- The part of a robot joint's brake that is caught: it spins with the motor at up to 3,030 rpm until a pin rises into its path.
- Datum: the motor's axis.
- It sits loosely on a 30 mm hub, clamped with 140 N between two friction linings, 30.3 mm bore and 42 mm outside. When caught, it must slip between them at about 1.5 N m.
- Catching pin: 4.9 mm across, 27.5 mm from the axis. It rises 2 mm out of its bush; the star's underside runs 0.5 mm above the bush.
- A release rod, 1.5 mm across, slides down past the star and pushes the pin back, 1.6 mm outside the pin's centre; nothing may turn beyond a radius of 28.3 mm.
- The motor may turn at most 90° before it is caught.
- At full speed the blow is about 2.8 kN, and it grows with the part's inertia.
- Dry, enclosed. 9,000 a year.

Whatever spins here stops dead, so it must be light and hard. A flat star, 1.5 mm thick, weighs about 10 g and carries 0.2 J at full speed. That thickness also brings its top level with the raised pin.

The ring matches the linings at 42 mm outside, and its 30.3 mm bore lets it slip round the hub. Four arms meet the 90° limit. They end at 27.5 mm, the pin's own centre line, which leaves 0.8 mm to the release rod.

Each arm is 8 mm wide. The blow lands about 4.5 mm beyond the root fillet: 2,800 × 4.5 / (1.5 × 8² / 6) = 790 MPa. Soft C45 would bend, so the star is hardened after laser cutting, then blackened. Root fillets of 2 mm ease the stress there, and 0.4 mm rounds take the sharpness off the tips.

CAD program (build123d, mm):

```python
"""Large brake star."""

import math
from dataclasses import dataclass
from build123d import *

@dataclass
class Size:
    """One size of joint module. Its z runs from the output face to the cap, and its port looks along +x."""
    name: str
    r: float  # barrel and port
    axis_z: float  # the port's axis
    port_x: float  # the port's face
    rim_z: float  # the slanted rim, on the axis
    rim_slant: float
    cap_z: float  # the crown, on the axis
    cap_slant: float
    cap_taper: float
    cap_crown: float
    cap_screws: dict  # angle: length
    wall: float
    screw: int  # thread of the gear, flange and port screws
    bolt_r: float
    bolt_angles: tuple  # hexagon screws in keyholes
    port_angles: tuple
    twist: float  # from a keyhole's eye to its end
    dowel: tuple  # diameter, length
    dowel_angles: tuple
    pilot_r: float
    flange_t: float
    band_z: float  # upper edge of the flat ring
    gear_r: float
    gear_z: float  # face of the circular spline
    gear_length: float
    gear_bolt_r: float
    gear_bolts: int
    gear_screw: int
    race_t: float
    brim_t: float
    mesh_r: float
    spline_r: float
    spline_t: float
    spline_bolt_r: float
    spline_bolts: int
    spline_screw: int
    adapter_t: float
    stator_r: float
    stator_length: float
    stack: float
    rotor_r: float
    rotor_seat_r: float
    cam_seat_r: float
    shaft_seal: tuple  # bore, outside, width
    front_seal: tuple
    motor_bearing: tuple
    axle_bearing: tuple
    axle_r: float
    axle_bore_r: float
    hub_r: float  # the brake star's seat
    disc_spring: tuple  # bore, outside, thickness, free height
    star_r: float  # the star's ring and its linings
    circlip: tuple  # DIN 471: groove diameter, thickness
    cord: float  # the brim's O-ring
    pin_r: float  # the brake pin's distance from the axis
    plate_r: float
    post_r: float
    post_d: float
    board_r: float
    pitch: float  # of the power and motor plugs
    plug_length: float
    motor_y: float  # the motor plug's place
    lead_window: tuple  # in the bulkhead: radius, length, width
    clamp_w: float
    wire: float

    def __post_init__(self):
        self.cap_screw_r = self.r - 4.5
        self.inside_r = self.r - self.wall
        self.nose_r = self.r - BAND_GROOVE
        self.nose_z = self.flange_t + SPANNER_GAP  # the housing's end
        self.flange_r = self.nose_r - SLIDE_LIP_T - 0.1
        self.seal_r = self.gear_r + SEAL_SHOULDER
        self.seal_end = self.band_z + OUTPUT_SEAL_W
        self.brim_z = self.gear_z + self.gear_length
        self.race_z = self.brim_z - self.brim_t - self.race_t
        self.shoulder_z = self.brim_z + self.adapter_t
        self.gear_thread = self.race_z + self.gear_screw - self.shoulder_z + THREAD_SPARE
        self.spline_thread_end = WEB_Z + self.spline_screw + THREAD_SPARE
        self.moat_z = self.shoulder_z + self.gear_thread + self.screw
        self.pot_r = self.stator_r + self.wall
        self.stator_z = self.shoulder_z + 1.5
        self.stack_z = self.stator_z + (self.stator_length - self.stack) / 2
        self.stack_end = self.stack_z + self.stack
        self.bulkhead_z = self.stator_z + self.stator_length + 1.5
        self.deck_z = self.bulkhead_z + BULKHEAD_T
        self.front_z = self.gear_z - self.motor_bearing[2]
        self.front_seal_z = self.front_z - RUNNING_GAP - self.front_seal[2]
        self.washer_z = self.bulkhead_z + self.motor_bearing[2]
        self.boss_r = self.disc_r = self.star_r + 1
        self.boss_z = self.washer_z + 2.5
        self.collar_z = self.boss_z + 1.5  # top of the brake hub's collar and of the brake pin's bush
        self.star_z = self.collar_z + LINING_T
        self.thrust_z = self.star_z + STAR_T + LINING_T
        self.hub_bore_r = self.motor_bearing[0] / 2 - 0.5
        self.clip_z = self.thrust_z + THRUST_T + self.disc_spring[2] + FITTED_CONE
        self.disc_z = self.star_z + 6.2
        self.solenoid_r = self.pin_r + ROD_OFFSET
        self.plate_z = self.disc_z + DISC_T + READER_GAP + READER_H
        self.shaft_end = self.plate_z - RUNNING_GAP
        self.board_z = self.plate_z + PLATE_T + BOARD_SEAT
        self.board_top = self.board_z + BOARD_T
        self.board_screw_r = self.plate_r - BOARD_SEAT_D / 2 - LEAD
        self.axle_end = self.board_top + MAGNET_H
        self.magnet_r = self.axle_bearing[0] / 2 + SET_SCREW_L  # board and plate lift off over it
        self.lane = 1.3 * self.wire  # from wire to wire
        self.bend = BEND * self.wire
        self.motor_lead = self.wire - 0.4
        self.drop_x = (self.pot_r + self.inside_r) / 2 - 0.25  # where wires pass the board
        self.motor_angle = math.degrees(math.asin(self.motor_y / self.drop_x))


LEAD = 0.5  # lead-in chamfer
RUNNING_GAP = 0.5
THREAD_SPARE = 1.5
WEB_Z = -1
BULKHEAD_T = 4.5
SPANNER_GAP = 4.7  # between flange and housing, for the washer and an open spanner 4 thick
OUTPUT_SEAL_W = 8
SEAL_SHOULDER = 1
STAR_T = 1.5
STAR_ARMS = 4
STAR_ARM_W = 8
LINING_T = 0.5
THRUST_T = 0.8
FITTED_CONE = 0.3
DISC_T = 1
READER_GAP = 0.8
READER_H = 2.5
MAGNET_H = 3
SET_SCREW_L = 2.5
PLATE_T = 6
BOARD_T = 1.6
BOARD_SEAT = 0.5
BOARD_SEAT_D = 6
ROD_OFFSET = 1.6
BEND = 3.1
BAND_GROOVE = 0.8
SLIDE_LIP_T = 0.6
LARGE = Size(
    "Large", r=58, axis_z=66.85, port_x=69, rim_z=103.5, rim_slant=22,
    cap_z=130, cap_slant=8, cap_taper=2.8, cap_crown=3, cap_screws={45: 16, 135: 35, 225: 35, 315: 16},
    wall=3.5, screw=4, bolt_r=51, bolt_angles=tuple(a for a in range(0, 360, 30) if a % 180),
    port_angles=tuple(range(0, 360, 30)), twist=10, dowel=(5, 10), dowel_angles=(15, 195), pilot_r=45, flange_t=3, band_z=8.5,
    gear_r=55, gear_z=15, gear_length=34, gear_bolt_r=51, gear_bolts=12, gear_screw=35, race_t=16, brim_t=3,
    mesh_r=32, spline_r=42.5, spline_t=12, spline_bolt_r=38.5, spline_bolts=16, spline_screw=35, adapter_t=4,
    stator_r=42.5, stator_length=23, stack=17, rotor_r=30, rotor_seat_r=16, cam_seat_r=14,
    shaft_seal=(30, 37, 4), front_seal=(24, 32, 4), motor_bearing=(25, 37, 7), axle_bearing=(17, 26, 5), axle_r=10, axle_bore_r=7,
    hub_r=15, disc_spring=(30.5, 46.5, 0.6, 1.5), star_r=21, circlip=(28.6, 1.5),
    cord=1.5, pin_r=27.5, plate_r=44, post_r=37, post_d=12, board_r=46,
    pitch=5, plug_length=20, motor_y=-22.5, lead_window=(35, 22, 10), clamp_w=27, wire=2.2)


def star_bore_r(m):
    return m.hub_r + 0.15


m = LARGE

with BuildPart() as piece:
    with BuildSketch() as star:
        Circle(m.star_r)
        with PolarLocations(0, STAR_ARMS):
            Rectangle(m.r, STAR_ARM_W, align=(Align.MIN, Align.CENTER))
        with Locations(Rot(0, 0, 180 / STAR_ARMS)):
            Circle(m.pin_r, mode=Mode.INTERSECT)
        fillet(star.vertices().sort_by_distance((0, 0, 0))[:2 * STAR_ARMS], 2)
        fillet(star.vertices().sort_by_distance((0, 0, 0))[-2 * STAR_ARMS:], 0.4)
        Circle(star_bore_r(m), mode=Mode.SUBTRACT)
    extrude(amount=STAR_T)

result = piece.part
```
